At the rear of a demolition machine, a fixed arm holds the supply cable up. A hanger is hinged to its end and carries the cable down. The hanger must not swing in under the arm, where cable and plug would strike the hood. Distances are from the hinge, back along the arm and up or down from its centre line.

- Arm: a channel of 3 mm steel, open below, 44 mm wide outside. Its sides reach from 22 mm up to 18 mm down.
- Hanger: a channel whose 3 mm sides run just outside the arm's. Their front edges lie 20 mm from the hinge axis, and their upper corners swing at a radius of 24.4 mm.
- The hanger normally points 83° down from the arm's line. It may swing in by about 25° more.
- Load: hand force and the cable's weight.
- 300 a year, one for each side.

The hanger's sides move in the plane just outside the arm's. A flat plate welded onto each side of the arm lies in that same plane, so the hanger's edge can land on it. No pin or bracket is needed.

The plate is 3 mm S235, laser-cut, as thick as the edge that meets it. Its rear edge stands 30 mm from the hinge, which clears the hanger's corners at 24.4 mm. It reaches 30 mm below the arm's centre line, 12 mm lower than the arm's own side. The hanger's front edge meets that lower corner after swinging in by about 25°.

From there the plate runs 54 mm along the arm and tapers upward, so that a long weld on the arm's side takes the push. The corners have a radius of 4 mm, because cables and hands pass here.

The model, in build123d:

```python
"""Hinge cheek. The hanger's hinge is at X = CABLE_ARM_L, Y = 0; X runs along the arm toward it, and Y points up."""

import math
from build123d import *

def cos(degrees):
    return math.cos(math.radians(degrees))


def sin(degrees):
    return math.sin(math.radians(degrees))


CABLE_ARM_L = 305
CABLE_ARM_T = 3


def outline(corners, plane=Plane.XY):
    """A sketch through corners: (x, y) is sharp, (x, y, r) rounded, ((x, y), r) a lobe round that centre."""
    rounds = [(Vector(c[0]), c[1]) if isinstance(c[0], tuple) else (Vector(c[0], c[1]), 0) for c in corners]
    spans = list(zip(rounds, rounds[1:] + rounds[:1]))
    turn = -1 if sum(a.cross(b).Z for (a, _), (b, _) in spans) < -1e-6 else 1
    normals = [math.degrees(math.atan2((b - a).Y, (b - a).X) - turn * math.acos((ra - rb) / (b - a).length)) for (a, ra), (b, rb) in spans]
    with BuildSketch(plane) as sketch:
        with BuildLine():
            for k, ((a, ra), (b, rb)) in enumerate(spans):
                out = Vector(cos(normals[k]), sin(normals[k]))
                if ra:
                    sweep = turn * (turn * (normals[k] - normals[k - 1]) % 360)
                    ThreePointArc(*[a + Vector(cos(normals[k] - sweep * f), sin(normals[k] - sweep * f)) * ra for f in (1, 0.5, 0)])
                Line(a + out * ra, b + out * rb)
        make_face()
        for x, y, radius in (c for c in corners if len(c) == 3):
            fillet(sketch.vertices().sort_by_distance((x, y, 0))[0], radius)
    return sketch.sketch


def prism(corners, start, end, plane=Plane.XY, mode=Mode.ADD):
    extrude(outline(corners, plane.offset(start)), end - start, dir=plane.z_dir, mode=mode)


def studs(circles, start, end, plane=Plane.XY, mode=Mode.ADD):
    """Round bosses (x, y, diameter) from start to end along the plane's normal."""
    with BuildSketch(plane.offset(start)) as sketch:
        for x, y, diameter in circles:
            with Locations((x, y)):
                Circle(diameter / 2)
    extrude(sketch.sketch, end - start, dir=plane.z_dir, mode=mode)


def holes(circles, start, end, plane=Plane.XY):
    studs(circles, start, end, plane, Mode.SUBTRACT)


corners = [(CABLE_ARM_L - 84, 8, 4), (CABLE_ARM_L - 64, -30, 4), (CABLE_ARM_L - 30, -30, 4), (CABLE_ARM_L - 30, 13, 4)]
thickness = CABLE_ARM_T
drilled = ()
windows = ()

with BuildPart() as piece:
    prism(corners, 0, thickness)
    if drilled:
        holes(drilled, 0, thickness)
    for window in windows:
        prism(window, 0, thickness, mode=Mode.SUBTRACT)

result = piece.part
```
